- Insulating drum on the end of a motor shaft. Two thin bronze strips carry the motor's current and unroll from it as the shaft swings through 87°.
- Datum: the shaft's end. The shaft is 4 mm thick.
- Strips: 0.015 mm thick, 2 mm wide, centred 1.3 and 4.5 mm from the datum, at 15 V. Bending them round a small radius shortens their life.
- A fixed plate begins 6.5 mm from the datum, with a 7 mm hole round the shaft. In it, 8.5 mm from the datum, lies a bearing; only its inner ring, 5.6 mm across, may be touched.
- The case's end wall is 8.15 mm from the shaft's axis, and the strips bow outward on the way.
- 50 a year.

Two bare strips at different voltages share this drum, so it must insulate. Phenolic rod does that, turns cleanly and takes adhesive.

The drum is 10 mm across. A strip bent to a 5 mm radius sees 110,000 x 0.015 / 10 = 165 MPa; on a 3 mm radius it would see 275. A larger drum would bring the bowing strips closer to the end wall, which now stands 3.1 mm from them at rest.

At 6 mm long, the drum holds both strips with 1.2 mm between them and stops 0.5 mm short of the fixed plate. A 6 mm neck goes on through the plate's hole to the bearing, which sets the hub's place along the shaft. The neck's nose is chamfered to 5.2 mm, so it meets the inner ring alone.

The whole hub is turned, reamed to 4 mm and parted off in one chucking, then bonded on.

CAD program (FreeCAD, mm):

```python
"""Strip hub."""

import FreeCAD as App
import Part
from FreeCAD import Vector

LEAD_IN = 0.3
BODY_Y0 = -27
YOKE_L, CARRIER_T = 22, 6
YOKE_Y0 = BODY_Y0 - YOKE_L
CARRIER_Y0 = YOKE_Y0 - CARRIER_T
BEARING_W = 4
SHAFT_D = 4
COLLAR_L = 1.5
SHAFT_Y0 = -61.5
BEARINGS_Y = (YOKE_Y0 - BEARING_W, BODY_Y0 + COLLAR_L)
HUB_D, HUB_L, HUB_GAP = 10, BEARINGS_Y[0] - SHAFT_Y0, 0.5  # the strips lie on its drum, which turns clear of the bearing carrier
HUB_NECK_D, HUB_NOSE = 6, 0.4  # the neck reaches into the carrier, and its chamfered nose stops on the first bearing's inner ring
HUB_DRUM_L = CARRIER_Y0 - HUB_GAP - SHAFT_Y0

hub = Part.makeCylinder(HUB_D / 2, HUB_DRUM_L)
hub = hub.fuse(Part.makeCylinder(HUB_NECK_D / 2, HUB_L)).removeSplitter()
hub = hub.makeChamfer(HUB_NOSE, [e for e in hub.Edges if abs(e.CenterOfMass.z - HUB_L) < 1e-4])
hub = hub.cut(Part.makeCylinder(SHAFT_D / 2, HUB_L))
hub = hub.cut(Part.makeCone(SHAFT_D / 2, SHAFT_D / 2 + LEAD_IN, LEAD_IN, Vector(0, 0, HUB_L - LEAD_IN)))

result = hub.removeSplitter()
Part.show(result)
```
